On each side of a prosthetic hand's wrist, a shoulder screw is the hinge pin. I need the piece on the skin side that it screws into.

The screw passes through the leg of a sintered PA12 arch, 4.5 mm thick. Measure from the leg's outer face: a 12 mm washer fills the first 1 mm, and the M4 thread reaches 4.5 mm deep. The hole and the seat behind the washer will be cut to suit your part. On the inside a 15 mm foam pad covers it, so nothing may stand out of the leg or exceed that diameter.

When the wearer leans on the palm, each pivot takes 460 N across its axis, centred 2 mm outside the leg's outer face. The screw is tightened from outside with one key, after the inside has become hard to reach, and mustn't work loose in the plastic. Rain and sweat. 800 a year.

Plastic is the weak partner here. A bare M4 shank in the 2.7 mm of leg between washer and flange would press 460 / (4 × 2.7) = 43 MPa, near PA12's limit of 48. A 9 mm barrel brings that down to about 26 MPa over its 2 mm of full diameter.

The load sits 4.7 mm from the middle of that length, so it also tilts the nut, with 460 × 4.7 = 2160 N mm. Flange and washer share this on the plastic round the 8.8 mm hole. Each bears on a ring out to 12 mm, with a section modulus of 120 mm³, so the tilt adds 2160 / (2 × 120) = 9 MPa to the clamping at the rim. Once the clamping has faded, each bears on only half of its ring, and the tilt presses on the rim with 2160 / 120 = 18 MPa, still well under 48.

The barrel is 2.3 mm long, 0.4 less than its hole. So the screw draws flange and washer against the leg, and clamps the plastic. PA12 creeps, and the clamping fades with time, so the screw needs thread lock to keep it from turning out. The chamfered nose helps it in, and a straight knurl bites into the bore.

The flange is a hexagon, 12 mm across flats and 0.8 thick. Sunk in a matching pocket, it can't turn, so one key is enough. The M4 thread runs through both, 3.1 mm in all, and the screw ends level with the flange.

It is turned from 12 mm hexagon rod, so the flats come with the bar. Stainless 303 cuts well, but resists sweat less than 304, so it needs rinsing.

CAD program (build123d, mm):

```python
"""Pivot nut. Turned from hexagon bar. Its barrel has a straight knurl, which bites into the arch's leg.

The origin is where barrel and flange meet, 3.7 mm deep from the leg's outer face; +z points out to the washer.
"""

from build123d import *

LEAD_IN = 0.3
M4 = 4
PIVOT_NUT = (9, 2.3)
PIVOT_FLANGE = (12, 0.8)  # across its flats, thickness: the hexagon lies in a pocket of the leg
BASE = (Align.CENTER, Align.CENTER, Align.MIN)

with BuildPart() as nut:
    Cylinder(PIVOT_NUT[0] / 2, PIVOT_NUT[1], align=BASE)
    chamfer(nut.edges().sort_by(Axis.Z)[-1], LEAD_IN)
    with BuildSketch():
        RegularPolygon(PIVOT_FLANGE[0] / 2, 6, major_radius=False)
    extrude(amount=-PIVOT_FLANGE[1])
    Hole(M4 / 2)

result = nut.part
```
